This propeller lifts one corner of a camera drone and turns anticlockwise seen from above. It must give 6 N steadily and 14 N at the peak, at up to 0.35 N m. It runs at about 19,000 rpm under load. The motor is matched to an advance of 76.2 mm a turn.

Measure from the seat on the motor, a flat 13 mm across. An M5 stud rises through it, threaded from 4.5 to 15.5 mm above the seat. A lock nut 7.1 mm tall with an 11.8 mm flange clamps the piece, and its whole height must find thread.

The next rotor's axis is 198.5 mm away, and its blades are as long as yours. Use the room: a larger disc saves battery.

Pilots break these often, so they must be cheap. Outdoors, -20 to 40 °C; 4,000 a year.

A cheap, tough piece with twisted blades points to moulding, and polycarbonate bends before it breaks.

The tips run on a circle of about 190 mm, which leaves 8 mm to the next rotor's. Three blades give enough area within that circle. Seen from above they are widest, 16.6 mm, near 30 mm radius.

From 42 mm outward the blade follows the 76.2 mm pitch. Further in, that would make it taller than the hub, so its rise is held to 5.6 mm at most.

The hub is solid, 13 mm across like its seat and 7.2 high. The nut then ends at 14.3 mm, inside the thread. The bore is 5.1 mm.

At 19,000 rpm a blade of about 2.2 g, centred near 42 mm, pulls with 0.0022 x 0.042 x 1990² = about 370 N. Over some 27 mm² at the root that is 14 MPa, plus the lift's bending; 1.2 mm fillets ease the corner. Trailing edges are rounded and at least 0.7 mm thick, so that the mould fills.

CAD program (FreeCAD, mm):

```python
"""Propeller CCW."""

import math

import FreeCAD as App
import Part
from FreeCAD import Vector

PROP_PITCH, PROP_HUB_D, PROP_HUB_H, PROP_BORE, HUB_DRAFT = 76.2, 13, 7.2, 5.1, 0.1
BLADES = 3
BLADE_RISE = 5.6
ROOT_TWIST = 0.3
ROOT_FILLET = 1.2
BLADE = [(4, 4.3, -4.3, 3.7, 1.6), (7.5, 4.8, -5.1, 3.5, 1.3), (12, 5.5, -6.3, 3.1, 0.9), (20, 6.6, -8.3, 2.6, 0.7), (30, 7.3, -9.3, 2.2, 0.7), (42, 7.5, -9, 1.9, 0.7),
         (55, 6.7, -8.1, 1.7, 0.7), (68, 5.5, -7.1, 1.55, 0.7), (80, 4.1, -6.2, 1.4, 0.7), (88, 3, -5.6, 1.3, 0.8), (92.5, 1.8, -5.2, 1.25, 0.8),
         (95.1, -0.8, -4.8, 1.2, 0.9)]  # radius, leading edge, trailing edge, thickness, and that of the rounded trailing edge; it and the tips are thick enough to fill
AEROFOIL = [(0.03, 0.5), (0.12, 0.86), (0.32, 1), (0.58, 0.84), (0.82, 0.45), (0.97, 0)]  # share of the chord, share of the thickness


def blade_chord(row, hand):
    """The leading and the trailing edge at one radius, as (y, z)."""
    r, lead, trail = row[:3]
    rise = min((lead - trail) * PROP_PITCH / (2 * math.pi * r), BLADE_RISE, r * ROOT_TWIST)
    return (hand * lead, (PROP_HUB_H + rise) / 2), (hand * trail, (PROP_HUB_H - rise) / 2)


def blade_section(row, hand):
    """One smooth curve from the round nose along the back to the trailing edge, and home along the face."""
    (y0, z0), (y1, z1), (r, _, _, thick, edge) = *blade_chord(row, hand), row
    camber, thickest = min(r / 120, 0.25) * (thick - edge), max(AEROFOIL, key=lambda p: p[1])[0]
    at = lambda t, rise: Vector(r, y0 + (y1 - y0) * t, z0 + (z1 - z0) * t + rise)
    back, face = ([at(t, f * camber + way * (f * thick + (t > thickest) * (1 - f) * edge) / 2) for t, f in AEROFOIL] for way in (1, -1))
    angles = [0, *(math.acos(1 - 2 * t) for t, _ in AEROFOIL)]
    curve = Part.BSplineCurve()
    curve.interpolate(Points=[at(0, 0), *back, at(1, 0), *face[::-1]], PeriodicFlag=True,
                      Parameters=[*angles, math.pi, *(2 * math.pi - a for a in angles[::-1])])
    return Part.Wire([curve.toShape()])


hand = 1

r, h, bore = PROP_HUB_D / 2, PROP_HUB_H, PROP_BORE / 2
side = Part.Arc(Vector(r - HUB_DRAFT, 0, 0), Vector(r, 0, h / 2), Vector(r - HUB_DRAFT, 0, h)).toShape()
inside = Part.makePolygon([Vector(r - HUB_DRAFT, 0, h), Vector(bore, 0, h), Vector(bore, 0, 0), Vector(r - HUB_DRAFT, 0, 0)])
hub = Part.Face(Part.Wire([side, *inside.Edges])).revolve(Vector(0, 0, 0), Vector(0, 0, 1), 360)

blade = Part.makeLoft([blade_section(row, hand) for row in BLADE], True, False, False, 8)
blades = [blade.rotated(Vector(0, 0, 0), Vector(0, 0, 1), 60 + i * 360 / BLADES) for i in range(BLADES)]
prop = hub.fuse(blades).removeSplitter()

roots = [e for e in prop.Edges if isinstance(e.Curve, Part.BSplineCurve)
         and e.BoundBox.DiagonalLength < 2 * PROP_HUB_D and e.Vertexes[0].Point.Length < PROP_HUB_D]
prop = prop.makeFillet(ROOT_FILLET, roots)

result = prop
Part.show(result)
```
